This is the inner of two supports for a rocker's pivot pin in a mobile robot's welded frame. The pin is 19.96 mm in diameter, and the rocker swings on it by about 2 degrees each way.

From the pin's axis, the floor plate's top is 42 below, with a slot 30.2 x 10.2 centred under the pin. A cross member, 12 thick and 90 high from the floor, butts square against the inner face between 26 and 38 ahead of the pin. The outer support is 10 thick and stands 62 away, face to face. The pin enters through it.

The pivot carries up to 4 kN, shared equally. A caster hitting a sill adds 250 N m, which tries to tilt the pin.

Keep within 68 ahead, 49 behind and 70 above the pin. Quantity: 2,000 a year, half for the robot's left side and half for its right, for dusty indoor use.

The tilting moment decides the size. Over 72 mm between the supports' middles it puts 250 / 0.072 = 3.5 kN on this one, and with half of the 4 kN that makes 5.5 kN. In a 10 mm plate, less a 0.5 mm lead-in on each face, the 20 mm bore then bears 5.5 kN / (20 x 9) = 31 MPa, which is low for S355.

The plate is laser cut, with a tab for the floor slot. It reaches 65 ahead of the pin, well past the cross member, so that there is room for a weld on both sides of the joint. It ends 22 behind the pin. Its top is level with the cross member's, 48 above the pin, with R22 corners.

Welding would move a finished hole, so the bore is reamed afterwards, in line with the outer support's. A 0.5 mm lead-in helps the pin enter. On one face only, it would look away from the outer support, where the pin comes from, on the robot's right side. Both faces are therefore countersunk to 21 mm before welding, so that one plate serves both sides.

The model, in build123d:

```python
"""Side cheek, lying flat: from the pin's axis, ahead is -x and up is +y."""

from build123d import *

LEAD_IN = 0.5
GROUND_CLEARANCE = 20
BASE_T, RIB_T = 8, 10
FLOOR = GROUND_CLEARANCE + BASE_T
TAB_W = 30
TAB_H = 6
MEMBER_TOP = 118
SIDE_CHEEK_X = (155, 242)
CHEEK_R = 22
PIVOT_X, PIVOT_Z = 220, 70
PIN_D = 20


def cheek(outline, threads=()):
    """A pivot cheek about its pin, with a tab into the base plate."""
    with BuildPart() as plate:
        with BuildSketch():
            add(outline)
            with Locations((0, FLOOR - PIVOT_Z - TAB_H / 2)):
                Rectangle(TAB_W, TAB_H)
        extrude(amount=RIB_T)
        with Locations((0, 0, RIB_T)):
            CounterSinkHole(PIN_D / 2, PIN_D / 2 + LEAD_IN, counter_sink_angle=90)
        # On the robot's right side the pin enters through this face
        Cone(PIN_D / 2 + LEAD_IN, PIN_D / 2, LEAD_IN, align=(Align.CENTER, Align.CENTER, Align.MIN), mode=Mode.SUBTRACT)
        for spot in threads:
            with Locations(spot):
                Hole(5 / 2)
    return plate.part


foot, top, (start, end) = FLOOR - PIVOT_Z, MEMBER_TOP - PIVOT_Z, (x - PIVOT_X for x in SIDE_CHEEK_X)
with BuildSketch() as outline:
    Polygon((start, foot), (end, foot), (end, top), (start, top), align=None)
    fillet(outline.vertices().group_by(Axis.Y)[-1], CHEEK_R)

result = cheek(outline.sketch)
```
